- Job: one of a pair that hangs the hinged carrier of a floor scrubber's squeegee under the chassis.
- Datum: the hinge axis, which is horizontal and runs across the machine.
- Above: the flat underside of a steel chassis plate, 22 mm over the axis.
- Through it: a hinge pin of 9.95 mm diameter, fixed endways outside the pair.
- Beside it: a bush flange on the hinged carrier, 81 mm from the machine's middle. It needs 0.4 mm of play.
- Load on each lug: 350 N fore and aft when the squeegee is caught, with 320 N upward from a stalled lift.
- Surroundings: dirty water and detergent from the floor.
- Quantity: 200 a year.

The lug has to carry a pin 22 mm below a plate and stay welded there. I cut it from 4 mm S235, which welds to the chassis and is powder coated with it.

The rear edge slopes, so the lug grows from 26 mm wide at its foot to 44 mm at the weld. The 350 N push gives 7.7 N m there, and the 320 N upward, 8 mm off the section's middle, adds 2.6 N m. On a section of 4 × 44 mm that is 8 MPa. The upward force also presses on the section with 2 MPa, which makes 10 MPa in all, so the weld has ample reserve.

The hole is reamed to 10.2 mm, so the pin slides through both lugs even if welding pulls them slightly out of line. It is plugged while the chassis is coated, because 0.1 mm of powder on its wall would take 0.2 mm of the pin's 0.25 mm of play, and it is greased when the pin goes in. At least 8.9 mm of steel is left around it. The lower corners are rounded to 13 mm, and tumbling takes off the burrs before welding.

CAD program (CadQuery, mm):

```python
"""Yoke lug, drawn flat: the hinge axis is z, x points to the machine's rear and y points up. CHASSIS_Z and YOKE_PIN[1] are heights above the floor."""

import cadquery as cq

PLATE = 4  # thickness of the lug
CHASSIS_Z = 140
PIN_HOLE = 10.2
YOKE_PIN = (70, 118)

top = CHASSIS_Z - YOKE_PIN[1]

result = (
    cq.Workplane("XY")
    .polyline([(-14, top), (-14, -14), (12, -14), (30, top)])
    .close()
    .extrude(PLATE)
    .edges("|Z and <Y")
    .fillet(13)
    .faces(">Z")
    .workplane(origin=(0, 0, 0))
    .hole(PIN_HOLE)
)
```
